Please design the right front support for the roof of a solar toy car.

Everything is measured from its foot hole and from the inner face there; x is rearward, z up. All plain holes are for 5 mm ribbed pins.

- Foot: one pin, with its collar against the inner face.
- Roof: a hole at x 12.5, z 51.7. The roof's elbow bears on the inner face, which here lies 8.7 mm further outboard. The roof's weight acts 8.5 mm inboard of that face.
- For other models: holes at (3.7, 43.3), (-20, 21.4) and (-5.6, 5.4), and a 6 mm socket at (-5.5, 35) whose mouth is 27.5 mm outboard.

A child leaning on the roof can put 14 N on this support. The roof keeps it from tipping about its single foot pin. Sun and summer heat; 100,000 pieces a year.

A straight strut from foot to roof would miss the hole at (-20, 21.4), so the pillar bows forward to take it in. A crank low down moves it outboard by 8.7 mm for the roof's elbow.

It is injection moulded in ABS: a 5 mm deep shell, open on the inner side, with a 1.4 mm skin and 1.3 mm walls. The parting follows the cranked back.

The bow costs bending. The line from foot to roof passes about 24 mm from the bow, so 14 N gives some 350 N mm. The pillar is 14 mm wide there, which keeps that to about 4 MPa. The load also acts some 12 mm inboard of the shell, which adds about 11 MPa. ABS bears the sum with a wide margin.

The socket is a 9.6 mm tube on the outer face, with a 2 mm fillet at its root. Ribs link the bow's hole to the holes below, across the crank.

CAD program (CadQuery, mm):

```python
"""Front pillar right.

The constants are places on the car: x rearward from the rear axle, z up from the ground, w outboard from the middle plane.
The finished piece has its origin at the brief's datum, with x rearward, y up (the brief's z) and z inboard.
"""

import math
import cadquery as cq


def polar(at, radius, angle):
    return at[0] + radius * math.cos(math.radians(angle)), at[1] + radius * math.sin(math.radians(angle))


def bearing(a, b):
    return math.degrees(math.atan2(b[1] - a[1], b[0] - a[0]))


HOLE = 5
BEAM_R = 4.5
PLATE = 5
WALL = 1.3
SKIN = 1.4
RIB = 1.2
BOSS_D = 7.6
DRAFT = 1
CORE_DRAFT = 0.6
LEAD_IN = 0.3
ROUND = 0.7
COLLAR, COLLAR_D = 1.5, 6.4
SPACER = 8
FAR = 400
SLAVE_PIVOT = (-84.3, 68)
TRUNNION_W = 9.5
PILLAR_FOOT = (-107, SLAVE_PIVOT[1])
BRACKET_W = TRUNNION_W + SPACER
FRONT_TOP = (-94.5, 119.7)
FRONT_PILLAR_W = 37.7
PILLAR_FOOT_W = BRACKET_W + PLATE + COLLAR
FRONT_PILLAR_OUTLINE = [(*PILLAR_FOOT, BEAM_R), (-110, 77.5), (-114.5, 83), (-118, 87), (-117.5, 92), (-111, 98), (*FRONT_TOP, 4.8),
                        (-114.3, 122.4, -10), (-119, 111.7), (-128.5, 104.5), (-127, 89.4, 5), (-120.5, 78.5), (-117.5, 72.5)]
FRONT_PILLAR_FACES = (-42, [(-141.5, FRONT_PILLAR_W), (-136.3, PILLAR_FOOT_W + PLATE)])
FRONT_PILLAR_SPARES = [(-103.3, 111.3), (-127, 89.4), (-112.6, 73.4)]
PILLAR_KNEE, PILLAR_SOCKET, PILLAR_SOCKET_W = (-117.4, 80.8), (-112.5, 103), 51.5


def straights(corners):
    """The straight runs (start, end, outward angle) of a line drawn anticlockwise through corners (x, y) and round circles (x, y, r)."""
    corners = [(*c, 0)[:3] for c in corners]
    runs = []
    for a, b in zip(corners, corners[1:] + corners[:1]):
        out = bearing(a, b) - math.degrees(math.acos((a[2] - b[2]) / math.dist(a[:2], b[:2])))
        runs.append((polar(a, a[2], out), polar(b, b[2], out), out))
    return runs


def outline(corners, z):
    """The face inside the line through corners, at height z."""
    runs = straights(corners)
    line = cq.Workplane("XY", origin=(0, 0, z)).moveTo(*runs[0][0])
    for (_, end, _), (following, _, _) in zip(runs, runs[1:] + runs[:1]):
        line = line.lineTo(*end)
        if math.dist(end, following) > 1e-6:
            line = line.tangentArcPoint(following, relative=False)
    return cq.Face.makeFromWires(line.close().val(), [])


def slot(a, b, width):
    return [(*a, width / 2), (*b, width / 2)]


def inset(corners, by):
    """The corners of the line that runs inside the given one, with its sharp corners kept sharp."""
    outs = [out for _, _, out in straights(corners)]
    inner = []
    for (x, y, r), before, after in zip([(*c, 0)[:3] for c in corners], outs[-1:] + outs[:-1], outs):
        if r:
            inner.append((x, y, r - by))
        else:
            miter = by / math.cos(math.radians(after - before) / 2)
            inner.append((*polar((x, y), -miter, (before + after) / 2), 0))
    return inner


def slope(length, angle=DRAFT):
    return abs(length) * math.tan(math.radians(angle))


def pad(corners, z0, z1, taper=DRAFT):
    """A solid on the outline through corners from z0 to z1, narrowing by the taper."""
    (low, bottom), (high, top) = sorted([(z0, corners), (z1, inset(corners, slope(z1 - z0, taper)))])
    lower, upper = straights(bottom), straights(top)
    faces = [outline(bottom, low), outline(top, high)]
    for (a, b, _), (c, d, _) in zip(lower, upper):
        wall = cq.Wire.makePolygon([(*a, low), (*b, low), (*d, high), (*c, high)], close=True)
        faces.append(cq.Face.makeFromWires(wall, []))
    for i, (near, far) in enumerate(zip(bottom, top)):
        r = (*near, 0)[2]
        if not r:
            continue
        before, after = lower[i - 1][2], lower[i][2]
        start, turn = (before, after - before) if r > 0 else (after + 180, before - after)
        cone = cq.Solid.makeCone(abs(r), abs(far[2]), high - low, angleDegrees=turn % 360)
        faces.append(
            cq.Workplane(obj=cone)
            .rotate((0, 0, 0), (0, 0, 1), start)
            .translate((near[0], near[1], low))
            .faces("%CONE")
            .val()
        )
    return cq.Workplane(obj=cq.Solid.makeSolid(cq.Shell.makeShell(faces)))


def turned(profile, at=(0, 0)):
    """Revolves a profile of (r, z) about the upright through at."""
    return cq.Workplane("XZ").polyline(profile).close().revolve(360, (0, 0, 0), (0, 1, 0)).translate((*at, 0))


def boss(at, d, z0, z1, taper=DRAFT):
    """A round boss or pocket, d across at z0, narrowing to z1."""
    end = d / 2 - slope(z1 - z0, taper)
    return turned([(0, z0), (d / 2, z0), (end, z1), (0, z1)], at)


def blend(at, d, root, radius, within):
    """A fillet round the root of a boss, as far as the piece's outline goes."""
    r = d / 2 - 0.1
    return (
        cq.Workplane("XZ")
        .moveTo(r + radius, root)
        .threePointArc(polar((r + radius, root + radius), radius, 225), (r, root + radius))
        .lineTo(0, root + radius)
        .lineTo(0, root)
        .close()
        .revolve(360, (0, 0, 0), (0, 1, 0))
        .translate((*at, 0))
        .intersect(pad(within, root, root + 2 * radius))
    )


def bore(at, mouth, end, d=HOLE):
    """A pin hole right through, with a lead-in at the mouth and at the end."""
    r = d / 2
    return turned([(0, mouth), (r + LEAD_IN, mouth), (r, mouth + LEAD_IN), (r, end - LEAD_IN), (r + LEAD_IN, end), (0, end)], at)


def under(depth):
    """All that lies deeper than depth under the cranked outer face."""
    angle, bends = FRONT_PILLAR_FACES
    c, s = math.cos(math.radians(angle)), math.sin(math.radians(angle))
    room = [(-FAR, -FAR), (FAR, -FAR), (FAR, bends[-1][1]), *reversed(bends), (-FAR, bends[0][1])]
    return (
        cq.Workplane(cq.Plane((0, 0, 0), (c, s, 0), (s, -c, 0)))
        .polyline([(x, y) for x, y, _ in inset(room, depth)])
        .close()
        .extrude(FAR, both=True)
    )


def floor_corners(pockets):
    """The edges along which the walls of pockets that open downward meet their deepest floor."""
    rims = pockets.faces().filter(lambda face: abs(face.normalAt().z) < 0.1).edges().vals()
    return pockets.faces(">Z").edges().filter(lambda edge: any(edge.isSame(rim) for rim in rims))


low, high, inner = PILLAR_FOOT_W, FRONT_PILLAR_W, FRONT_PILLAR_W - PLATE
holes = [PILLAR_FOOT, FRONT_TOP, *FRONT_PILLAR_SPARES]
ribs = [(FRONT_PILLAR_SPARES[1], PILLAR_KNEE, RIB - 0.1), (PILLAR_KNEE, FRONT_PILLAR_SPARES[2], RIB), (FRONT_PILLAR_SPARES[2], PILLAR_FOOT, BOSS_D)]
wide = [(PILLAR_SOCKET, 9.4), (FRONT_PILLAR_SPARES[0], 8.8)]

# The beam is cored from behind between its bosses and ribs.
pockets = pad(inset(FRONT_PILLAR_OUTLINE, WALL), low - 0.1, high).intersect(under(SKIN))
for at, d in [(at, BOSS_D) for at in holes] + wide:
    pockets = pockets.cut(boss(at, d - 0.3, low - 0.2, high, -CORE_DRAFT))
for a, b, width in ribs:
    pockets = pockets.cut(pad(slot(a, b, width + 0.2), high, low - 0.2, CORE_DRAFT))
cells = cq.Workplane(obj=cq.Compound.makeCompound(pockets.solids().filter(lambda cell: cell.Volume() > 6).vals()))
cells = floor_corners(cells).fillet(ROUND)

part = pad(FRONT_PILLAR_OUTLINE, low, high).intersect(under(0)).cut(cells).cut(under(PLATE))

part = part.union(boss(PILLAR_SOCKET, 9.6, high, PILLAR_SOCKET_W))
part = part.union(blend(PILLAR_SOCKET, 9.6, high, 2, inset(FRONT_PILLAR_OUTLINE, 0.3)))

part = part.cut(bore(PILLAR_FOOT, low, low + PLATE))
for at in holes[1:-1]:
    part = part.cut(bore(at, inner, high))
part = part.cut(boss(holes[-1], HOLE, low, high, -CORE_DRAFT))
part = part.cut(boss(PILLAR_FOOT, COLLAR_D, low + PLATE, low + PLATE - 0.8))
part = part.cut(boss(PILLAR_SOCKET, 6, PILLAR_SOCKET_W, high + 2))
part = part.cut(boss(PILLAR_SOCKET, 6, inner, high))

result = part.translate((-PILLAR_FOOT[0], -PILLAR_FOOT[1], -PILLAR_FOOT_W)).mirror("XY")
```
